Front frame round the touch screen of a museum robot. Visitors lean on it with 100 N. Datum: middle of the upper edge, y up the face; sizes in mm.

- It closes a housing 350 wide, whose wall, 3.5 thick, carries its outer edge all round. The sides are 315 long, and the lower edge bows to 352.
- M3 countersunk screws go into the housing at (±164, −11), (0, −11), (±164, −284) and (±46, −338).
- Picture: 304 x 228, centred at y = −149. Behind the frame a foam seal, 326 x 254 outside and 312 x 238 inside, is pressed between it and the screen.
- Two 50 mm speakers at (±81, −306) are glued on from behind by their outer 2.5 mm; their cones need free air.
- Two 9.7 mm microphones sit behind it at (±117, −306).
- Warm air must escape at the top.
- No sharp edges; wiped daily. 40 a year.

A flat frame at 40 a year is routed from ABS sheet, from both sides, and painted. No mould is needed.

The sheet is 6 mm. The lower field is the weak place, since it reaches furthest in from the housing's wall. Even without that wall, 100 N in its middle, between screws 328 mm apart, makes 4.2 N m at a speaker. Counting only the 32 mm of full thickness there, that is 22 MPa, about half of what ABS stands.

The window is 310 x 236 mm, 3 mm larger than the picture on each side and 4 mm on top and bottom. A 4 mm bevel lets a finger reach the picture's edge. The outer edge is rounded to 3 mm for resting hands.

Behind each speaker field a 45 mm recess leaves 2 mm of skin, drilled with 114 holes of 1.5 mm. Groups of four such holes serve the microphones and let warm air out at the top corners.

The model, in CadQuery:

```python
"""Bezel."""

import math
import cadquery as cq

SIDES = (1, -1)
CLEAR = {2: 2.4, 3: 3.4, 4: 4.5, 5: 5.5, 6: 6.6, 8: 9}  # ISO 273, medium


def pairs(*points):
    """Each point and its twin on the other side."""
    return [(side * x, y) for x, y in points for side in SIDES]


CONSOLE_W = 350
CONSOLE_SIDE = 315
CONSOLE_L = 352
BEZEL_T = 6
BEZEL_ROUND = 3
WINDOW, WINDOW_Y, WINDOW_BEVEL = (310, 236), -149, 4
BEZEL_SCREWS = [(-164, -11), (0, -11), (164, -11), (-164, -284), (164, -284), (-46, -338), (46, -338)]
SPEAKER_X, SPEAKER_Y, MIC_X = 81, -306, 117
TOP_VENT_X = 137
GRILLE = [(3.5, 6), (7, 12), (10.5, 24), (14, 24), (17.5, 24), (21, 24)]  # radius, holes
GRILLE_D = 1.5
GRILLE_T, GRILLE_RECESS = 2, 45


def console_outline():
    """The console seen square on; y = 0 is its upper edge, and the lower one is bowed."""
    x = CONSOLE_W / 2
    return (
        cq.Workplane("XY")
        .moveTo(-x, -CONSOLE_SIDE)
        .lineTo(-x, 0)
        .lineTo(x, 0)
        .lineTo(x, -CONSOLE_SIDE)
        .threePointArc((0, -CONSOLE_L), (-x, -CONSOLE_SIDE))
        .close()
    )


def grille_holes():
    speaker = [
        (side * SPEAKER_X + r * math.cos(2 * math.pi * k / n), SPEAKER_Y + r * math.sin(2 * math.pi * k / n))
        for side in SIDES
        for r, n in GRILLE
        for k in range(n)
    ]
    ports = [
        (side * x + dx, y + dy)
        for side in SIDES
        for x, y in ((MIC_X, SPEAKER_Y), (TOP_VENT_X, BEZEL_SCREWS[0][1]))
        for dx, dy in ((2.2, 0), (0, 2.2), (-2.2, 0), (0, -2.2))
    ]
    return speaker + ports


bezel = (
    console_outline()
    .extrude(-BEZEL_T)
    .edges("|Z")
    .fillet(4)
    .faces(">Z")
    .edges()
    .fillet(BEZEL_ROUND)
)

window = (
    cq.Workplane("XY")
    .center(0, WINDOW_Y)
    .rect(*WINDOW)
    .extrude(-BEZEL_T)
    .edges("|Z")
    .fillet(3.5)
)
bezel = bezel.cut(window)
window_rim = bezel.faces(">Z").val().innerWires()[0]
bezel = bezel.newObject(window_rim.Edges()).chamfer(WINDOW_BEVEL)

bezel = (
    bezel.faces(">Z")
    .workplane(origin=(0, 0, 0))
    .pushPoints(BEZEL_SCREWS)
    .cskHole(CLEAR[3], 2 * 3.4, 90)
)

recesses = (
    cq.Workplane("XY", origin=(0, 0, -BEZEL_T))
    .pushPoints(pairs((SPEAKER_X, SPEAKER_Y)))
    .circle(GRILLE_RECESS / 2)
    .extrude(BEZEL_T - GRILLE_T)
)
bezel = (
    bezel.cut(recesses)
    .faces(">Z")
    .workplane(origin=(0, 0, 0))
    .pushPoints(grille_holes())
    .hole(GRILLE_D)
)

result = bezel
```
